Four of these hold a small petrol engine off an aircraft's firewall: 400 a year.

Take the firewall's rear face as datum. On it lies a steel washer, 25 mm across and 1.5 mm thick. The engine's mounting face is 45 mm from the firewall, and a 1.2 mm aluminium baffle is clamped against that face. Your part fills what remains. An M5 screw runs through everything and clamps with about 3 kN, as much as the plywood likes.

The engine gives up to 6.2 N·m and pushes forward with about 150 N, shared by the four. Expect heat, vibration to 142 Hz and petrol. The mount must be rigid.

The stack leaves 45 − 1.5 − 1.2 = 42.3 mm, and that is the length. All four must match, or the engine sits crooked, so they are turned and faced from 6061-T6 bar. Aluminium keeps its length when hot, which a plastic spacer under steady clamping would not.

The 5.5 mm bore clears the M5 screw. An outside of 16 mm stays well within the 25 mm washer, which spreads the load on the wood, and gives the thin baffle a broad ring to be held by. The ring's area is 177 mm², so 3 kN presses it at 17 MPa. The engine's push adds less than 40 N to each.

There is no thread in it: the screw passes through, and a plain tube can't be fitted the wrong way round.

CAD program (CadQuery, mm):

```python
"""Engine standoff. z = 0 is its end on the washer, 1.5 mm behind the firewall's rear face; z runs aft to the baffle."""

import cadquery as cq

MOUNT_Y = 45
MOUNT_WASHER = (25, 5.3, 1.5)
BAFFLE_T = 1.2
STANDOFF_L = MOUNT_Y - BAFFLE_T - MOUNT_WASHER[2]
STANDOFF = (16, 5.5)


def tube(outer, bore, length):
    return cq.Workplane("XY").circle(outer / 2).circle(bore / 2).extrude(length)


result = tube(*STANDOFF, STANDOFF_L)
```
